When a robot's bumper is pushed in, two sliding parts like this guide it through 7 mm of travel and hold it against its springs at rest. Each runs in a plastic guide 82 mm long, through slots 13.5 mm wide and 12 mm high; from the guide's rear face, a wall stands 16 mm behind and the bumper's 5 mm plate, with a 5.5 mm hole, rests 100 mm ahead. A spring of 13.1 mm inside diameter sits between guide and plate and pushes with 17 to 27 N, and a 60 N knock may land 38 mm above the part's axis.

Sliding without jamming asks for a long, smooth shank: 11.8 mm in diameter, which leaves 0.2 mm in the slot's height and 1.7 mm across it, so the bumper can swing a little when struck at one end. The spring passes over the same shank with 0.65 mm all round.

A head of 18 mm at the rear cannot enter the slot and stops the bumper at rest. It is 4 mm thick, so after 7 mm of travel it is still 5 mm from the wall. The front end butts against the bumper's plate and has an M5 thread 10 mm deep.

The offset knock bends it with 60 × 38 = 2.3 N m, about 14 MPa, so strength decides nothing and free-cutting steel will do. It is turned from bar; the slender shank is cut with its end held in a tailstock. Zinc plating keeps it sliding.

The part in CadQuery (millimetres):

```python
"""Bumper plunger. z runs forward along its axis; the guide's rear face is at z = 335, the bumper's plate at z = 435."""

import cadquery as cq

SHOE_X = 435
BLOCK_FROM = 335
PLUNGER = [(18, BLOCK_FROM - 4, BLOCK_FROM), (11.8, BLOCK_FROM, SHOE_X)]
PITCH = {3: 0.5, 4: 0.7, 5: 0.8, 6: 1, 8: 1.25, 10: 1.5}
EDGE = 0.4  # lead-in on turned edges


def level(z):
    return cq.Workplane("XY", origin=(0, 0, z))


def blind_thread(body, m, depth):
    """Tapped to depth, drilled two pitches deeper."""
    drill = round(m - PITCH[m] + 0.01, 1)
    return (
        body.faces(">Z").workplane(origin=(0, 0, 0)).hole(m, depth)
        .faces(">Z").workplane(origin=(0, 0, 0)).hole(drill, depth + 2 * PITCH[m])
    )


(head_d, head_from, head_to), (stem_d, stem_from, stem_to) = PLUNGER

head = level(head_from).circle(head_d / 2).extrude(head_to - head_from).edges("%CIRCLE").chamfer(EDGE)
stem = level(stem_from).circle(stem_d / 2).extrude(stem_to - stem_from).faces(">Z").edges().chamfer(EDGE)

plunger = blind_thread(head.union(stem), 5, 10)

result = plunger
```
